Pushing this part 10 mm down throws the tips off a hand-held pipette: a 3 mm rod, parallel to the handle's axis and 16.5 mm from it, drives it with up to 45 N, and it presses on a ring of 23.8 mm bore and 27.9 mm outside diameter that turns with the head to any angle. From the handle's lower face, the ring's top lies 14.7 mm down, the rod ends 2 mm down and has a groove 2 mm wide centred 2.5 mm up, and a fixed stop lies 12 mm up. The part slides between a round core of 23 mm and the handle's wall, inside a half ellipse of 9.7 by 20.1 mm, past two 6.2 mm posts that reach down to the handle's lower face, 11.7 mm from the axis and 30° either side of the rod; it must come off for service and bear wiping with 70% ethanol, and we need 8,000 a year.

The driving rod stands outside the ring that has to be pushed, so the part is a block round the rod with a curved blade below it. The blade ends in an arc from 12.2 to 13.9 mm radius, which meets the round ring in the same way at any head angle. At rest it stops 0.3 mm short of the ring.

The rod pushes on a floor with about 3.5 mm of plastic under it. Its bore is a close 3.08 mm for 7 mm and wider above. An M2 hole, tapped from behind, lets a set screw enter the rod's groove. The screw is hidden in the handle at rest and comes into reach when the ejector is pressed down, so the foot can be removed.

Two pockets clear the posts by at least 0.3 mm sideways. The part is moulded in PC-ABS, and its long faces lean 0.5 mm over the 26.4 mm height, so the mould can draw off it. Its resistance to ethanol is to be tested.

The model, in CadQuery:

```python
"""Ejector foot. Its set screw is reached with the ejector pressed down."""

from math import cos, radians, sin
import cadquery as cq

SET_D = 2
BLOW_OUT = 3
COLLAR_D = 28.2
FLOOR = 2.5
STOP_FLANGE_H = 1.5
SEAT = FLOOR + BLOW_OUT + STOP_FLANGE_H
ANCHOR_R = 11.7
ANCHOR_ANGLE = 150
ANCHOR_D = 6.2
LOW_EAR_Z = 5
FOOT_X, FOOT_REACH, FOOT_HALF, FOOT_BORE, FOOT_KNEE, FOOT_L = -9.5, 20, 9.4, 23.4, (-3.1, -6.8), 14.4
EJECTOR_X = -16.5
EJECTOR_D = 3
EJECTOR_Z0 = -2
EJECTOR_L = 96
FOOT_SOCKET = 7
FOOT_SET_Z = 2.5


def polar(r, angle, x=0, y=0):
    return x + r * cos(radians(angle)), y + r * sin(radians(angle))


ANCHORS = [polar(ANCHOR_R, s * ANCHOR_ANGLE) for s in (1, -1)]


def spun(*points):
    """Revolves an outline of (radius, z) about Z."""
    return cq.Workplane("XZ").polyline(points).close().revolve(360, (0, 0, 0), (0, 1, 0))


def egg(z, half, reach):
    """The handle's section: a half ellipse on the rod's side (-X), a half circle on the other."""
    return cq.Wire.assembleEdges([
        cq.Edge.makeThreePointArc(cq.Vector(0, -half, z), cq.Vector(half, 0, z), cq.Vector(0, half, z)),
        cq.Edge.makeEllipse(reach, half, pnt=cq.Vector(0, 0, z), angle1=90, angle2=270),
    ])


def egg_loft(rows):
    return cq.Workplane(obj=cq.Solid.makeLoft([egg(*row) for row in rows], True))


def foot_blank():
    top, blade, lean = SEAT + LOW_EAR_Z, COLLAR_D / 2 - 0.1, 0.5
    body = egg_loft(((-FOOT_L, FOOT_HALF - lean, FOOT_REACH - lean), (top, FOOT_HALF, FOOT_REACH)))
    outer = -FOOT_REACH - 1
    body = body.intersect(
        cq.Workplane("XZ")
        .polyline([(FOOT_X, top), (FOOT_X - lean, -FOOT_L), (outer, -FOOT_L), (outer, top)])
        .close()
        .extrude(FOOT_HALF + 1, both=True)
    )
    body = body.intersect(
        spun((FOOT_BORE / 2 + lean, -FOOT_L), (blade - 0.1, -FOOT_L), (blade, FOOT_KNEE[1]), (FOOT_REACH + 1, FOOT_KNEE[0]), (FOOT_REACH + 1, top),
             (FOOT_BORE / 2, top))
    )
    for x, y in ANCHORS:  # room for the handle's posts
        body = body.cut(cq.Workplane(obj=cq.Solid.makeCone(
            ANCHOR_D / 2 + 0.3, ANCHOR_D / 2 + 0.45, top + 0.2, pnt=cq.Vector(x, y, -0.2))))
    body = body.cut(
        cq.Workplane("XY", origin=(EJECTOR_X, 0, EJECTOR_Z0)).circle(EJECTOR_D / 2 + 0.04).extrude(EJECTOR_L)
    )
    return body.cut(cq.Workplane(obj=cq.Solid.makeCone(
        EJECTOR_D / 2 + 0.15, EJECTOR_D / 2 + 0.25, top - EJECTOR_Z0 - FOOT_SOCKET,
        pnt=cq.Vector(EJECTOR_X, 0, EJECTOR_Z0 + FOOT_SOCKET))))


blank = foot_blank()
x = EJECTOR_X
z = FOOT_SET_Z

result = blank.cut(cq.Workplane("XZ", origin=(x, 0, z)).circle(SET_D / 2).extrude(-10))
```
